Please design the shaft of a conveyor's drive roller. It turns at up to 56 rpm, and we build 12 a year. Distances count from the roller's middle.

- Two discs, 20 mm bore and 20 mm long, carry the roller. They are pressed on from the ends, with their inner faces at 84 mm on both sides.
- Two bearings, 17 × 35 × 10 mm, have their inner sides at 110 mm. Their inner rings turn with the shaft.
- On the near side the housing is closed at 123.5 mm. On the far side the shaft leaves through a 20 mm hole that ends at 140 mm.
- Beyond it a timing pulley with a 16 mm bore sits from 153 to 182 mm, driven by a 5 × 5 × 20 mm key centred at 165 mm. Its belt runs at 172 mm, on a pitch radius of 23.9 mm.

Torque is 8 N m, 10 N m at its peak, so the timing belt pulls with 10 / 0.0239 = 418 N, and its pretension adds to this. The conveyor belt loads the roller with an estimated 600 N.

Everything on this shaft goes on from an end, so its diameter steps down both ways from 22 mm in the middle. The steps are 20.04 mm for the discs, 17.01 mm for the bearings and, on the far side, 15.98 mm for the pulley. Shoulders at 84 and 110 mm set discs and bearings in place. The first two seats are slightly oversize to grip; the last lets the pulley slide on.

It is turned from S355, the keyway is milled, and it is zinc-plated. The overhung pulley decides the strength. At the step at 122 mm the belt's pull has a 50 mm lever: 418 × 50 = 21,000 N mm on a section modulus of 400 mm³ is 52 MPa, before pretension. Torsion adds 10,000 / 800 = 12.5 MPa of shear.

The keyway is 3 mm deep and runs from 155 to 175 mm. The near end stops at 121 mm, 2.5 mm short of the closed housing. Chamfers at both ends help the fitting.

CAD program (build123d, mm):

```python
"""Drive shaft."""

from build123d import *

INSIDE_W = 220
RAIL_IN = INSIDE_W / 2
ROLLER_L = 208
ROLLER_SEAT_L = 20
SHAFT_PRESS = 0.04
SHAFT_MIDDLE = 22
BEARING_BORE = 17
BEARING_W = 10
SHAFT_D, JOURNAL_D, JOURNAL_END = 20, 16, 182
BEARING_NECK = BEARING_BORE + 0.01
KEY_W, KEY_L, KEY_SUNK, KEY_Y = 5, 20, 3, 165  # DIN 6885


def turned(*points, mode=Mode.ADD):
    """Revolves an outline of (diameter, z) about z."""
    with BuildSketch(Plane.XZ) as outline:
        Polygon(*[(d / 2, z) for d, z in points], align=None)
    revolve(outline.sketch, Axis.Z, mode=mode)


def keyway(d, z):
    with BuildSketch(Plane.YZ.offset(d / 2 - KEY_SUNK)) as seat:
        with Locations((0, z)):
            SlotOverall(KEY_L, KEY_W, rotation=90)
    extrude(seat.sketch, KEY_W, mode=Mode.SUBTRACT)


seat, journal, shoulder, fit = RAIL_IN + BEARING_W + 1, JOURNAL_D - 0.02, ROLLER_L / 2 - ROLLER_SEAT_L, SHAFT_D + SHAFT_PRESS
half = [(SHAFT_MIDDLE, shoulder), (fit, shoulder), (fit, RAIL_IN), (BEARING_NECK, RAIL_IN)]
with BuildPart() as shaft:
    turned((0, -seat), (BEARING_BORE - 2, -seat), (BEARING_NECK, 1 - seat), *[(d, -z) for d, z in half[::-1]], *half,
           (BEARING_NECK, seat), (journal, seat + 1), (journal, JOURNAL_END - 1), (journal - 2, JOURNAL_END), (0, JOURNAL_END))
    keyway(JOURNAL_D, KEY_Y)  # keyed shaft 16

result = shaft.part
```
